The camera of a sewer crawler rolls endlessly on a hollow spindle, and this part carries that spindle on the head. Datum: the head's front face, z forward along the roll axis.

The head offers a 36 mm bore, 3 deep, with an O-ring round its mouth, and M3 threads 5.8 deep on a radius of 23 mm at 25, 155, 205 and 335 degrees. Two 20 x 32 x 7 bearings sit at z -3 to 4 and z 14 to 21; the head stops the rear one. The spindle has a 22.9 mm land from z 21 to 28.5, with a 1.5 mm O-ring in it at z 24.7. From z 28.5 a 38 mm collar turns with the camera.

The camera weighs 1.8 kg, centred about 138 mm ahead. Sewage to 10 m of water. Lamps above and below leave 36 mm of radius. 200 a year.

Both bearings and the rotary seal have to share one axis with the spigot. I turn the neck from 316 bar and cut spigot and bearing bore in one chucking. Stainless steel also gives the O-ring a running surface that doesn't corrode.

The bearing bore is 31.99 mm, a light press, and runs from the back to z 21, where a shoulder stops the front bearing. Beyond it a 23 mm bore carries the O-ring. The camera's weight loads the front bearing with 1.8 x 9.81 x 137.5 / 17 = 143 N, little for this size.

The tube is 38 mm outside, like the collar, and ends at z 28, so a 0.5 mm gap separates the turning part from the fixed one.

A 52 mm flange takes the four screws. It is 15 mm thick, with pockets milled in from its edge to leave 7 mm under the heads. The M3 screws stay short, and their heads lie below the flange's front.

CAD program (CadQuery, mm):

```python
"""Neck. Holds two 6804 bearings; z = 0 on the head block."""

from math import cos, radians, sin
import cadquery as cq

FREE_HOLE = {2: 2.4, 2.5: 2.9, 3: 3.4, 4: 4.5, 5: 5.5, 6: 6.6}  # ISO 273 medium
SLIP = 0.03
M7 = 0.01
LEAD_IN = 0.4
CARRIER_SPIGOT = 36
NECK_D, NECK_L, NECK_BOLTS = 38, 28, [(23, a) for a in (25, 155, 205, 335)]


def polar(r, angle):
    return r * cos(radians(angle)), r * sin(radians(angle))


spigot, seat = (CARRIER_SPIGOT - SLIP) / 2, (32 - M7) / 2
neck = (
    cq.Workplane("XZ")
    .polyline([
        (seat, -2.8 + LEAD_IN), (seat + LEAD_IN, -2.8),
        (spigot - LEAD_IN, -2.8), (spigot, -2.8 + LEAD_IN),
        (spigot, 0), (26, 0),
        (26, 15 - 1.5), (26 - 1.5, 15),
        (NECK_D / 2, 15),
        (NECK_D / 2, NECK_L - 1), (NECK_D / 2 - 1, NECK_L),
        (11.5 + 0.6, NECK_L), (11.5, NECK_L - 0.6),
        (11.5, 21.5), (13, 21.5), (13, 21), (seat, 21),
    ])
    .close()
    .revolve(360, (0, 0, 0), (0, 1, 0))
)

bolt_holes = (
    cq.Workplane("XY")
    .pushPoints([polar(*p) for p in NECK_BOLTS])
    .circle(FREE_HOLE[3] / 2)
    .extrude(15)
)
neck = neck.cut(bolt_holes)

for r, angle in NECK_BOLTS:
    slot = (
        cq.Workplane("XY", origin=(0, 0, 7))
        .center(*polar(r + 3, angle))
        .slot2D(6 + 7, 7, angle)
        .extrude(8)
    )
    neck = neck.cut(slot)

result = neck
```
